A small pressure regulator must hang below an air manifold, beside a cylinder. Datum: the manifold's flat underside is z 0, and z points down; y runs along it, and x points outwards from the plane of the regulator's screw heads.

- Manifold: two M5 threads at x 18, y −56 and −40, entered from below.
- Regulator: a block 20 wide, 40 long and 26 high. Its axis is 18 below the underside, its middle at y −10. Two M4 threads face the cylinder at y −24 and 4, z 10.
- The regulator's near face lies at x 4. The cylinder's wall is at x −3, and screw heads need 2.2 of that gap.
- Load: 0.1 kg, and a 50 N sideways tug on the tube.
- Splashed with coolant.
- 50 a year.

The two screw patterns lie at right angles, so a length of aluminium angle joins them. I saw 74 mm from 30 × 25 × 4 mm stock, drill four holes, tumble off the burrs and anodise it. A bent plate would need a bend radius just where the regulator sits close.

The 25 mm flange lies under the manifold with two 5.5 mm holes. The 30 mm web hangs down with two 4.5 mm holes for the regulator. Its 4 mm thickness fills the space between the screw heads and the regulator's face, and the flange clears the regulator's top by 1 mm.

A 50 N tug, 18 mm down, bends the web with 900 N mm. Over the 40 mm that the regulator bears on, that is 900 / (40 × 4² / 6) = 8.4 MPa. The regulator sits beyond the manifold screws, so a tug also twists the bracket about them; the two M5 can bear that.

The part in build123d (millimetres):

```python
"""Air bracket. Drawn heel down, about the heel: the web stands along z, the flange lies along x."""

from build123d import *

BASE_T = 20
PILLAR_L = 105
CLEAR = {3: 3.4, 4: 4.5, 5: 5.5, 6: 6.6, 8: 9, 10: 11, 12: 13.5}
CARRIER_Z = BASE_T + PILLAR_L
MANIFOLD_H = 46
MANIFOLD_Z = CARRIER_Z - MANIFOLD_H
MANIFOLD_SCREWS = [(-209.5, y) for y in (-100, -20)]
BRACKET_X, BRACKET_Y, BRACKET_H, BRACKET_FLANGE, BRACKET_T = -191.5, (-62, 12), 30, 25, 4  # stock angle
LINE_Z = 61  # axis of regulator and supply tube
REGULATOR_Y = -10
REGULATOR_HOLES = 28
BRACKET_SCREWS = [(MANIFOLD_SCREWS[0][0], y) for y in (-56, -40)]
REGULATOR_SCREWS = [(REGULATOR_Y + side * REGULATOR_HOLES / 2, LINE_Z + 8) for side in (-1, 1)]  # y, z


def from_below(places, z=0):
    return Locations(*[Location((x, y, z), (180, 0, 0)) for x, y in places])


start, end = BRACKET_Y
with BuildPart() as bracket:
    with BuildSketch(Plane.XZ.offset(-end)):
        Polygon((0, 0), (BRACKET_FLANGE, 0), (BRACKET_FLANGE, BRACKET_T), (BRACKET_T, BRACKET_T), (BRACKET_T, BRACKET_H), (0, BRACKET_H), align=None)
    extrude(amount=end - start)
    with from_below([(BRACKET_X - x, y) for x, y in BRACKET_SCREWS]):
        Hole(CLEAR[5] / 2, BRACKET_T)
    with BuildSketch(Plane.YZ):
        with Locations(*[(y, MANIFOLD_Z - z) for y, z in REGULATOR_SCREWS]):
            Circle(CLEAR[4] / 2)
    extrude(amount=BRACKET_T, mode=Mode.SUBTRACT)

result = bracket.part
```
